A servo motor's rear opening, through which its rotor is fitted, needs a closure that also carries the rear bearing and the encoder. Quantity: 6,000 a year. Datum is the rear bracket's outer face, z = 0, forward positive, on the shaft axis.

- Bracket: 112 bore, 6 deep; four M5 threads on a 132 circle at 0° and every 90°.
- Steel bearing sleeve: 67.08 to 67.11 diameter, z = 32 to 53, 1.5 kN radial.
- Encoder, fitted from behind: seat at z = 28, 39.94 register 3.5 high, body 70 across, four lugs to radius 48 with M4 screws on an 86 circle at 45°, reaching 8 mm past the seat.
- Two sensor wires pass at radius 44.5, 0°, in a grommet for a 6 mm hole in a 4 mm wall.
- Winding ends begin at z = 40, outside radius 57; the rotor begins at z = 58.
- The rear cover leaves 146 diameter free.

Temperatures reach 100 °C; the sleeve must stay tight to 120 °C.

Bearing and encoder must share one axis with the bracket, in little length. I make the holder a cup: the encoder sits in it from behind, and a hub on its front carries the bearing sleeve.

At 6,000 a year a die-casting in A380 pays, with about 3.5 mm of wall round the cup and a 4 mm floor, as the grommet needs. The spigot, the sleeve's bore and the encoder's register are turned in one chucking, so that they run true to each other.

The bore is 67 K7, at least 0.07 mm tight on the sleeve. Aluminium outgrows steel by 67 x 10⁻⁵ x 100 = 0.067 mm up to 120 °C, so it just holds. The hub ends at z = 53, 5 mm short of the rotor.

The flange is 144 mm across and 8 mm thick. Eight pockets, 4.5 mm deep, thin it between the screws. Bosses on the front of the floor make the M4 threads 10 mm deep, of which the screws use 8.

CAD program (OpenSCAD, mm):

```openscad
// Bearing holder.

$fn = 192;
eps = 0.01;

STOCK = 0.6;
LEAD_IN = 0.5;
CLEAR_5 = 5.5;  // clearance hole, ISO 273 medium
WALL = 4.5;
OPENING_D = 112;  // lets the rotor in
HOLDER_SCREW_R = 66;
RING_D = 144;
RING_THICK = 8;
SPIGOT = 6;
CUP_R = 52;
CUP_DEPTH = 28;
FLOOR = 4;
POCKET_R = 63;
POCKET_WIDE = 9;
POCKET_ARC = 22;
POCKET_DEEP = 4.5;
POCKET_DRAFT = 5;
SLEEVE_D = 67;
SLEEVE_LENGTH = 21;
GROMMET_R = 44.5;
GROMMET = [6, 3.5, 9, 1.5];  // hole, bore, flange, flange thickness
REGISTER_D = 40;
REGISTER_PLAY = 0.06;
LUG_R = 43;
LUG_THREAD = 10;

FLOOR_TOP = CUP_DEPTH + FLOOR;
HUB_TOP = FLOOR_TOP + SLEEVE_LENGTH;
SPIGOT_R = (OPENING_D - REGISTER_PLAY) / 2;
SEAT_R = CUP_R - 2.5;
HOLDER_SPIGOT = [[SPIGOT_R, SPIGOT + 1], [SPIGOT_R, 0], [RING_D / 2 + 1, 0]];
HOLDER_BORE = [
    [SLEEVE_D / 2 + LEAD_IN, HUB_TOP],
    [SLEEVE_D / 2, HUB_TOP - LEAD_IN],
    [SLEEVE_D / 2, FLOOR_TOP],
    [REGISTER_D / 2, FLOOR_TOP],
    [REGISTER_D / 2, CUP_DEPTH - 2]
];
HOLDER_SEAT = [
    [SEAT_R, CUP_DEPTH - 2],
    [SEAT_R, CUP_DEPTH],
    [REGISTER_D / 2 + LEAD_IN, CUP_DEPTH],
    [REGISTER_D / 2, CUP_DEPTH + LEAD_IN]
];

function xy(c) = [c[0], c[1]];

// Points of the arc of radius r that rounds corner b between a and c.
function fillet(a, b, c, r, steps = 12) =
    let (
        u = (a - b) / norm(a - b),
        v = (c - b) / norm(c - b),
        half = acos(u * v) / 2,
        centre = b + (u + v) / norm(u + v) * r / sin(half),
        from = b + u * r / tan(half) - centre,
        start = atan2(from[1], from[0]),
        sweep = sign(cross(b - a, c - b)) * (180 - 2 * half)
    )
    [for (k = [0 : steps])
        let (angle = start + sweep * k / steps)
        centre + r * [cos(angle), sin(angle)]];

// A polygon of corners [x, y] or [x, y, radius].
module outline(corners) {
    n = len(corners);
    polygon([
        for (i = [0 : n - 1])
            each len(corners[i]) == 3
                ? fillet(xy(corners[(i + n - 1) % n]), xy(corners[i]),
                         xy(corners[(i + 1) % n]), corners[i][2])
                : [corners[i]]
    ]);
}

module circle_of(r, count, start = 0) {
    for (k = [0 : count - 1])
        rotate([0, 0, start + 360 * k / count])
            translate([r, 0, 0])
                children();
}

// Drafted round pin along z.
module taper_pin(start, end, r_start, r_end) {
    translate([0, 0, start])
        cylinder(h = end - start, r1 = r_start, r2 = r_end);
}

module through_hole(d) {
    translate([0, 0, -RING_THICK - 1])
        cylinder(h = HUB_TOP + RING_THICK + 2, d = d);
}

// Half the section of the casting, as corners [r, z].
module casting_section() {
    hub = SLEEVE_D / 2 + WALL;
    seat = SLEEVE_D / 2 - 0.3;
    outline([
        [CUP_R, -RING_THICK, 1],
        [RING_D / 2 - 0.4, -RING_THICK, 1.5],
        [RING_D / 2, STOCK],
        [SPIGOT_R + STOCK, STOCK],
        [SPIGOT_R + 0.3, SPIGOT],
        [SPIGOT_R - 1, SPIGOT + 1.3],
        [SPIGOT_R - 1.6, FLOOR_TOP, 3],
        [hub + 0.7, FLOOR_TOP, 1.5],
        [hub, HUB_TOP],
        [seat, HUB_TOP],
        [seat - 0.8, FLOOR_TOP + STOCK],
        [REGISTER_D / 2 - 0.8, FLOOR_TOP + STOCK],
        [REGISTER_D / 2 - 0.3, CUP_DEPTH - STOCK],
        [CUP_R - 1.2, CUP_DEPTH - STOCK, 1]
    ]);
}

module machined_section() {
    difference() {
        casting_section();
        polygon(concat(HOLDER_SPIGOT, [[RING_D / 2 + 1, SPIGOT + 1]]));
        polygon(concat(
            [[0, HUB_TOP + eps], [SLEEVE_D / 2 + LEAD_IN, HUB_TOP + eps]],
            HOLDER_BORE,
            [[0, CUP_DEPTH - 2]]
        ));
        polygon(concat([[0, CUP_DEPTH - 2]], HOLDER_SEAT, [[0, CUP_DEPTH + LEAD_IN]]));
    }
}

// Drafted arc slot, open at the underside of the ring.
module pocket() {
    low = -RING_THICK - eps;
    high = -RING_THICK + POCKET_DEEP;
    r_low = POCKET_WIDE / 2 + eps * tan(POCKET_DRAFT);
    r_high = POCKET_WIDE / 2 - POCKET_DEEP * tan(POCKET_DRAFT);
    rotate([0, 0, -POCKET_ARC / 2])
        rotate_extrude(angle = POCKET_ARC)
            polygon([
                [POCKET_R - r_low, low],
                [POCKET_R + r_low, low],
                [POCKET_R + r_high, high],
                [POCKET_R - r_high, high]
            ]);
    for (angle = [-POCKET_ARC / 2, POCKET_ARC / 2])
        rotate([0, 0, angle])
            translate([POCKET_R, 0, 0])
                taper_pin(low, high, r_low, r_high);
}

module holder() {
    difference() {
        union() {
            rotate_extrude()
                machined_section();
            circle_of(LUG_R, 4, 45)
                taper_pin(FLOOR_TOP - 1, CUP_DEPTH + LUG_THREAD, 5.2, 4.7);
        }
        circle_of(0, 8, 22.5)
            pocket();
        circle_of(HOLDER_SCREW_R, 4)
            through_hole(CLEAR_5);
        circle_of(LUG_R, 4, 45)
            through_hole(4);  // M4
        translate([GROMMET_R, 0, 0])
            through_hole(GROMMET[0]);
    }
}

holder();
```
